- Purpose: the soft surface that the hand holds on a press's pull bar.
- Bar: glass-filled nylon, 18 mm in diameter, 91 mm free between thicker ends.
- The bar has two lengthwise slots, 4.4 mm wide, centred 3.5 mm to either side of its axis. They open on the underside and end 5.5 mm above the axis.
- Hand: closes round the bar and pulls with up to 150 N. The fingers' side faces away from the lever.
- It must not turn or creep along the bar.
- Indoor use, about 150 pulls a day, sweaty hands.
- 10,000 a year.

The grip has to be soft and still stay fixed on a smooth bar. I mould TPE over the bar, so that it fills the two slots; these keys stop it turning without glue. Along the bar only its close fit holds it, which is to be tested.

It is 70 mm long, which leaves 10.5 mm of bar free at each end. The outside swells from 21 mm at the ends to 24 mm in the middle, so the hand centres itself and has 3 mm of soft material under it there.

Seventeen grooves at 3.2 mm pitch give the fingers hold. They are about 0.7 mm deep on the side away from the lever and run out to nothing toward it, where the surface is smooth.

The model, in CadQuery:

```python
"""Grip. Moulded over the bar, whose axis lies along x at y = -184, z = 0; the lever is toward +y and the slots open toward -z."""

import cadquery as cq

HANDLE_T, GRIP_AT = 16, 184
BAR_D, GRIP_D, GRIP_L, GRIP_RIBS, GRIP_PITCH = 18, 24, 70, 17, 3.2

# the bar, with two drafted slots from below that the grip fills
low, roof = -HANDLE_T / 2, HANDLE_T / 2 - 3
slots = (
    cq.Workplane("XY", origin=(0, -GRIP_AT, low - 2))
    .pushPoints([(0, 3.5), (0, -3.5)])
    .rect(108, 4.4)
    .extrude(roof + 0.5 - (low - 2), taper=0.6)
)
bar = cq.Workplane("YZ", origin=(-50, -GRIP_AT, 0)).circle(BAR_D / 2).extrude(100).cut(slots)


def swell(x):
    return GRIP_D / 2 - 1.5 * (2 * x / GRIP_L) ** 2


grip = (
    cq.Workplane("XY")
    .moveTo(-GRIP_L / 2, 0)
    .lineTo(-GRIP_L / 2, swell(-GRIP_L / 2))
    .threePointArc((0, swell(0)), (GRIP_L / 2, swell(GRIP_L / 2)))
    .lineTo(GRIP_L / 2, 0)
    .close()
    .revolve(360, (0, 0, 0), (1, 0, 0))
)

# grooves between the ribs, which run out toward the lever
grooves = cq.Workplane("XY")
for k in range(GRIP_RIBS):
    x = (k - (GRIP_RIBS - 1) / 2) * GRIP_PITCH
    grooves = grooves.polyline(
        [(x - 0.3, swell(x) + 0.3), (x + 0.3, swell(x) + 0.3), (x + 1.2, swell(x) + 2.3), (x - 1.2, swell(x) + 2.3)]
    ).close()
grooves = grooves.revolve(360, (0, 0, 0), (1, 0, 0)).translate((0, 1, 0.2))

result = grip.cut(grooves).translate((0, -GRIP_AT, 0)).cut(bar)
```
